Design the floor that carries the 50 V switchgear in the nose of a cargo drone.

Datum: centreline, and the rear face of the front frame; y runs aft.

- Frames: faces at y 0 and y 151. The belly shell narrows toward the front, to a half width of roughly 140 mm there.
- Two bus bars across the body at y 89 and 125, each on two M4 insulators at x ±29. Their covers take M3 screws at x ±82.
- Pack fuses: M3 at x ±24.5 and ±84.5, y 35.
- Contactors: M3 at x ±132, y 17 and 71.
- Lead fuses: M3 at x ±102 and ±142, y 97 and 131.
- A sensor loom passes down at x 0, y 43.
- Equipment weighs about 1 kg; landings reach 3 g.
- The insulators are fitted on the bench. The other units go in later from above, with no access to the underside.
- 30 a year.

The load is small: 1 kg at 3 g is 30 N over a span of 151 mm, which bends a 4 mm sheet 330 mm wide to under 1 MPa. Insulation and exact hole positions matter more.

Sealed plywood, 4 mm thick, suits both. It does not conduct under the bus bars as an aluminium sheet would, and it bonds to both frames. The laser cuts the outline and every hole in one pass, so the units line up without a drilling jig.

Toward the rear the sides are straight at 165 mm from the centreline; further forward they follow the narrowing shell. There are four 4.5 mm holes for the insulators and twenty of 3.4 mm for the M3 screws, whose anchor nuts are bonded underneath. One 20 mm hole passes the loom. Insulators and anchor nuts go on at the bench, before the plate is lowered between the frames.

The part in build123d (millimetres):

```python
"""Front floor. y counts from the aircraft's origin: the rear face of the front frame lies at y -505. The plate's middle plane is z 0."""

import math
from collections import namedtuple
from functools import cache
from build123d import *

SHELL = 1.9
PLY = 4
BOND = 0.15
SEAM = 0.09  # half the glue line between an upper and a lower skin
CLEAR = {3: 3.4, 4: 4.5, 5: 5.5, 6: 6.6}  # ISO 273 medium
FAR = 3000
BUTTOCKS = [
    (0, -775, 630, 40, 235, 105, 4.0, 9.0, 3.0),  # x, leading edge, trailing edge, crest, height, depth, and fullness of chin, back and belly
    (72, -743, 628, 44, 226, 104, 3.9, 7.0, 3.0),
    (118, -670, 624, 52, 207, 102, 3.7, 4.8, 2.9),
    (156, -560, 616, 64, 180, 98, 3.4, 3.5, 2.8),
    (184, -432, 608, 80, 153, 92, 3.1, 2.9, 2.7),
    (205, -302, 601, 100, 130, 85, 2.8, 2.6, 2.5),
    (224, -175, 594, 124, 110, 76, 2.5, 2.4, 2.4),
    (250, -58, 584, 152, 89, 63, 2.3, 2.2, 2.2),
    (305, 34, 560, 184, 66, 44, 2.1, 2.1, 2.1),
    (405, 73, 517, 205, 49, 30, 2.0, 2.0, 2.0),
    (520, 74, 467, 197, 41, 23, 2.0, 2.0, 2.0),
    (638, 54, 419, 171, 37, 20, 2.0, 2.0, 2.0),
    (753, 26, 376, 141, 35, 19, 2.0, 2.0, 2.0),
]
SILL_Y = -507
TANK_FRAME_Y = -352
FLOOR_Z = -58
FRONT_FLOOR_HALF = 165
FLOOR_PASS_Y = -462
PACK_X = 36.5
POLE = 9
BUS_BARS_Y = (-416, -380)
BUS_COVER = (154, 26, 27)
INSULATORS_X = (-29, 29)
EAR_REACH = 5
CONTACTOR = (44, 44, 48)
PACK_FUSE, LEAD_FUSE = (50, 30, 22), (30, 16, 20)
CUT = Mode.SUBTRACT
KEEP = Mode.INTERSECT


def holes(d, at):
    with Locations(*at):
        Circle(d / 2, mode=CUT)


def area(x, y, mode=KEEP):
    with Locations((sum(x) / 2, sum(y) / 2)):
        Rectangle(x[1] - x[0], y[1] - y[0], mode=mode)


def plate(outline, thickness):
    with BuildPart() as piece:
        extrude(outline.sketch, thickness / 2, both=True)
    return piece.part


def pair(x, y):
    return [(x, y), (-x, y)]


def solve(rising, low, high):
    for _ in range(44):
        middle = (low + high) / 2
        low, high = (middle, high) if rising(middle) < 0 else (low, middle)
    return middle


Row = namedtuple("Row", "le te crest top belly chin back rear wall")
Form = namedtuple("Form", "row stations heels")
SECTION_POINTS = 30
SHELL_HEELS = (0.3, SHELL / 2)
SECTION_TURN = 0.85 * math.pi  # crowds a section's points toward its leading edge


@cache
def buttock_slopes():
    """Slopes of the fair curves that run through the columns of BUTTOCKS, from one side of the body to the other."""
    rows = [(-r[0], *r[1:]) for r in BUTTOCKS[:0:-1]] + BUTTOCKS
    slopes = [[0.0] * len(r) for r in rows]
    for _ in range(40):
        for k in range(len(rows)):
            before, after = max(k - 1, 0), min(k + 1, len(rows) - 1)
            near = [slopes[i] for i in (before, after) if i != k]
            slopes[k] = [(3 * (b - a) - sum(m)) / (2 * len(near)) for a, b, *m in zip(rows[before], rows[after], *near)]
    return slopes[len(BUTTOCKS) - 1:]


def buttock(u):
    k = min(int(u), len(BUTTOCKS) - 2)
    t, slopes = u - k, buttock_slopes()
    return [(1 - t) ** 2 * ((1 + 2 * t) * a + t * p) + t * t * ((3 - 2 * t) * b + (t - 1) * q)
            for a, b, p, q in zip(BUTTOCKS[k], BUTTOCKS[k + 1], slopes[k], slopes[k + 1])]


@cache
def hull_row(x):
    return Row(*buttock(solve(lambda u: buttock(u)[0] - abs(x), 0, len(BUTTOCKS)))[1:], SHELL)


HULL = Form(hull_row, tuple(math.copysign(buttock(abs(k) / 2)[0], k) for k in range(2 - 2 * len(BUTTOCKS), 2 * len(BUTTOCKS) - 1)), SHELL_HEELS)


def on_form(form, x, v, side):
    """A point of the upper (side 1) or lower (-1) surface; v runs from 0 at the leading edge to 1 at the trailing edge."""
    r = form.row(x)
    share = (1 - math.cos(SECTION_TURN * v)) / (1 - math.cos(SECTION_TURN))
    y = r.le + (r.te - r.le) * share
    size, front, rear = (r.top, 2, r.back) if side > 0 else (r.belly, r.chin, r.rear)
    if y < r.crest:
        rise = math.sqrt(max(1 - ((r.crest - y) / (r.crest - r.le)) ** front, 0))
    else:
        run = (y - r.crest) / (r.te - r.crest)
        rise = 1 - run ** rear * (3 - run) / 2
    return Vector(x, y, side * (SEAM + size * rise + r.wall * share))


def slopes_of(form, x, v, side, step=0.001):
    """The spanwise tangent and the outward normal."""
    spanwise = (on_form(form, x + step, v, side) - on_form(form, x - step, v, side)).normalized()
    chordwise = (on_form(form, x, min(v + step, 1), side) - on_form(form, x, max(v - step, 0), side)).normalized()
    return spanwise, spanwise.cross(chordwise).normalized() * side


def section_curve(form, x, side, depth, rim):
    """Half a section at a depth below the surface, ending at the height rim."""
    points = []
    for k in range(SECTION_POINTS + 1):
        spanwise, normal = slopes_of(form, x, k / SECTION_POINTS, side)
        point = on_form(form, x, k / SECTION_POINTS, side) - (normal if k else Vector(spanwise.Y, -spanwise.X)) * depth
        if x in (form.stations[0], form.stations[-1]):
            point += spanwise * ((x - point.X) / spanwise.X)
        points.append(point)
    points[0] = Vector(points[0].X, points[0].Y, side * rim)
    points[-1] = Vector(x, form.row(x).te - (depth or form.heels[side > 0]), side * rim if depth > 0 else points[-1].Z)
    return Edge.make_spline(points[::1 if rim else side], parameters=list(range(SECTION_POINTS + 1)))


def aerofoil(form, x, depth=0):
    upper, lower = (section_curve(form, x, side, depth, 0) for side in (1, -1))
    return Wire([upper, lower] if depth > 0 else [upper, Edge.make_line(upper @ 1, lower @ 0), lower])


@cache
def solid_of(form, depth=0):
    """All that lies deeper than depth under the surface."""
    return Solid.make_loft([aerofoil(form, x, depth) for x in form.stations])


def hull_section(place):
    """The inside of the shells, less the glue line, in the plane of place."""
    plane = Plane(place)
    cut = solid_of(HULL, SHELL + BOND) & Face.make_rect(FAR, FAR, plane)
    return plane.to_local_coords(max(cut.faces(), key=lambda face: face.area))


def ear_holes(place, size):
    return [place * Pos(x, y) for x, y in pair(size[0] / 2 + EAR_REACH, 0)]


def box_holes(boxes):
    holes(CLEAR[3], [p for box in boxes.values() for p in ear_holes(*box)])


def box_pair(name, x, y, turn, size, first=1):
    return {f"{name}-{k}": (Pos(*at) * turn, size) for k, at in enumerate(pair(x, y), first)}


LENGTHWISE = Rot(0, 0, 90)
ON_FLOOR = {
    **box_pair("Pack fuse", PACK_X + 2 * POLE, -470, Pos(), PACK_FUSE), **box_pair("Contactor", 132, -461, LENGTHWISE, CONTACTOR),
    **box_pair("Lead fuse", 122, -408, Pos(), LEAD_FUSE), **box_pair("Lead fuse", 122, -374, Pos(), LEAD_FUSE, 3),
    **{f"Bus cover-{k}": (Pos(0, y), BUS_COVER) for k, y in enumerate(BUS_BARS_Y, 1)},
}

with BuildSketch() as outline:
    add(hull_section(Pos(0, 0, FLOOR_Z - PLY)))
    area((-FRONT_FLOOR_HALF, FRONT_FLOOR_HALF), (SILL_Y + PLY / 2, TANK_FRAME_Y - PLY / 2))
    holes(20, [(0, FLOOR_PASS_Y)])
    holes(CLEAR[4], [(x, y) for x in INSULATORS_X for y in BUS_BARS_Y])
    box_holes(ON_FLOOR)

result = plate(outline, PLY)
```
